- Makes the lid of a robot vacuum's dirt bin airtight, so that the blower draws through the brush opening and not round the lid.
- It travels with the lid, which the owner swings open at every emptying.
- Datum: the lid's flat underside; x from the bin's middle, y toward the rear.
- A lip hangs 3.5 mm below the lid. The right half of its outer face runs through (60.4, −3.4), (60.4, 74.0), (63.4, 80.9) and (63.4, 91.4); the left half mirrors it.
- The bin's wall runs round the lip at a distance of 2.3 mm. Its inside corners have a radius of 1 mm. It is 2 mm thick, and the closed lid rests on its square top edge.
- The filter's top lies just below the lip.
- Suction is about 700 Pa, in dry dust.
- 60,000 a year.

A gap of 2.3 mm all round, with moulding tolerance on both sides, wants something soft that closes with little force. Foam does this, and a frame of constant thickness can be cut from self-adhesive sheet on a steel-rule die.

The frame is 3.3 mm wide. In the 2.3 mm gap it is squeezed sideways by 1 mm, or 30 per cent. That takes up uneven walls, yet takes little force once the foam is inside the wall. At 700 Pa the pressure on the foam is small, so it needs no more.

A square top edge keeps the foam out of the wall: the frame's outer 1 mm lies over that edge, where the closing lid nips it and is held ajar. The bin's designer is therefore asked for a lead-in of 1.2 mm at 45 degrees all along the wall's inner top edge; without it, this frame doesn't work. The lead-in takes in the whole 1 mm, with 0.2 mm to spare. That leaves 0.8 mm of the edge for the lid to rest on, and the lower 1.8 mm of the foam under the full squeeze.

Its inner edge follows the lip, which backs it up. Its outer corners have a radius of 2 mm: the wall's 1 mm plus the 1 mm of squeeze, so the foam meets the rounded corners as evenly as the straight sides.

The sheet is 3 mm thick. The frame sticks by its flat face to the lid's underside and ends 0.5 mm above the lip's edge, clear of the filter.

The model, in CadQuery:

```python
"""Lid seal. Its free lower face lies on z = 0, and the lid's underside at z = 3."""

from math import radians, tan
import cadquery as cq

DRAFT = 0.6
WALL = 2.0
CORNER_R = 1
BELLY_Z = 10
BIN_X = 64
BIN_WIDE = 67
BIN_Y = (-7, 73.3, 80.2, 95)
BIN_TOP = 74
LID_SEAL_W = 3.3
LID_SEAL_T = 3
LID_SQUEEZE = 1  # the lead-in on the bin's wall must be wider than this


def symmetric(points):
    return [*points, *((-x, y) for x, y in reversed(points))]


def bin_corners(grow, y1):
    """The bin's outline at the belly, grown by so much."""
    return symmetric([(BIN_X + grow, BIN_Y[0] - grow), (BIN_X + grow, BIN_Y[1] - 0.2 * grow),
                      (BIN_WIDE + grow, BIN_Y[2] - 0.2 * grow), (BIN_WIDE + grow, y1 + grow)])


BIN_LEAN = (BIN_TOP - BELLY_Z) * tan(radians(DRAFT))  # by which its walls stand further out at the top
LID_SEAL = (BIN_LEAN - WALL + LID_SQUEEZE - LID_SEAL_W, BIN_LEAN - WALL + LID_SQUEEZE)  # its inner and outer edge, from the bin's outline
LID_SEAL_R = CORNER_R + LID_SQUEEZE  # at its outer corners


def make_lid_seal():
    """Foam frame round the lid's lip, at its free width; the bin's walls squeeze it by 30 per cent."""
    opening = cq.Workplane("XY").polyline(bin_corners(LID_SEAL[0], BIN_Y[3])).close().extrude(LID_SEAL_T)
    return (
        cq.Workplane("XY")
        .polyline(bin_corners(LID_SEAL[1], BIN_Y[3])).close()
        .extrude(LID_SEAL_T)
        .edges("|Z").fillet(LID_SEAL_R)
        .cut(opening)
    )


result = make_lid_seal()
```
